On top of a fixed iron column, 96 mm across, stands a bearing cartridge that carries a bevel gear shaft. This part lies between them and sets the gear's height, nominally 0.5 mm, selectable from 0.2 to 0.9 mm. From the common axis: the cartridge's pilot is 50 mm in diameter and carries an O-ring, 51 mm outside, below this part, and the column's bore opens to 51.4 mm at its mouth. Six M6 screws stand at 32.5 mm radius, at 30° and every 60° from there, and one 5 mm dowel at the same radius at 0°. The cartridge's underside is 75.5 mm across. A lip seal, about 79 mm inside, passes over this part in assembly. The screws clamp with 16 kN each. Grease reaches the screw holes from below the column's top and from above the cartridge, and the ring's rim stands in open air. Sealant goes on both faces and under the screw heads. 1,500 a year.

This is a flat ring that must cover the joint, let seven fasteners through and stay out of the seal's way. Its outside is 76 mm: it covers the cartridge's 75.5 mm underside and leaves the passing seal lip 1.5 mm all round.

The hole is 50.3 mm and slips over the 50 mm pilot, which centres it. The shim goes on before the O-ring, which its edge would cut. The six screw holes are 6.6 mm and the dowel hole is 5.3 mm, so the shim drops over screws and dowel freely.

Six screws at 16 kN press about 2,170 mm² of joint with 44 MPa, which soft DC01 strip bears. The unbroken band round each hole also gives the sealant a closed path between the grease and the open air; the sealant under the screw heads keeps the two grease spaces apart. Laser cutting makes the outline and all holes in one pass, for any strip thickness.

The model, in FreeCAD:

```python
"""Column shim."""

import math

import FreeCAD as App
import Part
from FreeCAD import Vector

SHIM = 0.5  # chosen from 0.2 to 0.9 to set the bevel gear's mounting distance
CLEARANCE = {5: 5.5, 6: 6.6, 8: 9, 12: 13.5}


def polar(radius, angles):
    return [Vector(radius * math.cos(math.radians(a)), radius * math.sin(math.radians(a)), 0) for a in angles]


COLUMN_ANGLES = range(30, 360, 60)
COLUMN_SCREWS = polar(32.5, COLUMN_ANGLES)
COLUMN_DOWEL = [Vector(32.5, 0, 0)]
COLUMN_DOWEL_D = 5
CARTRIDGE_D = 50
COLUMN_SHIM_D = 76


def holes(points, d, depth):
    return [Part.makeCylinder(d / 2, depth, p) for p in points]


leaf = Part.makeCylinder(COLUMN_SHIM_D / 2, SHIM)
leaf = leaf.cut(Part.makeCylinder(CARTRIDGE_D / 2 + 0.15, SHIM))
leaf = leaf.cut(holes(COLUMN_SCREWS, CLEARANCE[6], SHIM))
leaf = leaf.cut(holes(COLUMN_DOWEL, COLUMN_DOWEL_D + 0.3, SHIM))

result = leaf
Part.show(result)
```
